The upper end of a robot's suspension strut needs an anchor on the side frame.

Requirements, with distances taken outward from the frame's outer face:
- S355 frame plate 7.94 mm thick, hole 20.2 mm; the hull lies against its back, which must stay flush.
- Strut eye: a solid steel ball with two flats, 14 mm wide, centred at 23.06 mm; its plain 15 mm bore turns on the pin.
- The eye turns about 14° and must be removable from outside.
- Largest strut force 1.8 kN, square to the eye's bore.
- Exposed to mud and water.
- 1,600 pieces a year.

The eye sits 23 mm off the frame, so 1.8 kN bends the root with 41 N·m. A plain 15 mm pin would see about 125 MPa there. I step it instead. A 25 mm collar fills the space up to the eye, and the 20 mm spigot at the frame sees 53 MPa. The 14.95 mm journal starts only 7.2 mm from the load's line and sees about 40 MPa.

The collar ends at 15.9 mm, 0.16 mm short of the eye, so it locates the strut without pinching the ball. On the outside, a groove 1.1 mm wide takes a 15 mm circlip.

The spigot goes 6 mm into the plate. The 1.94 mm left behind it is filled by a plug weld and dressed flush, while the collar's face holds the pin square. S355 bar matches the frame for welding. It rusts in mud and water, so the pin is painted with the frame, all but the journal and its groove, and the journal is greased before the eye goes on. All steps are turned, with a 0.8 mm chamfer to lead into the eye.

CAD program (OpenSCAD, mm):

```openscad
// Strut pin.

$fn = 96;

// Corners as [diameter, z, chamfer]
strut_pin = [
    [0, -6],
    [20, -6, 0.5],
    [20, 0],
    [25, 0],
    [25, 15.9, 0.5],
    [14.95, 15.9],
    [14.95, 30.2],
    [14.3, 30.2],
    [14.3, 31.3],
    [14.95, 31.3],
    [14.95, 34, 0.8],
    [0, 34]
];

// A turned piece's corners as points [radius, z], each chamfer as two.
function chamfered(corners) =
    let (
        n = len(corners),
        points = [for (c = corners) [c[0] / 2, c[1]]]
    )
    [
        for (k = [0 : n - 1])
            let (
                corner = corners[k],
                point = points[k],
                near = [points[(k + n - 1) % n], points[(k + 1) % n]]
            )
            each len(corner) > 2
                ? [for (other = near) point + (other - point) / norm(other - point) * corner[2]]
                : [point]
    ];

module half_section(corners) {
    polygon(chamfered(corners));
}

rotate_extrude()
    half_section(strut_pin);
```
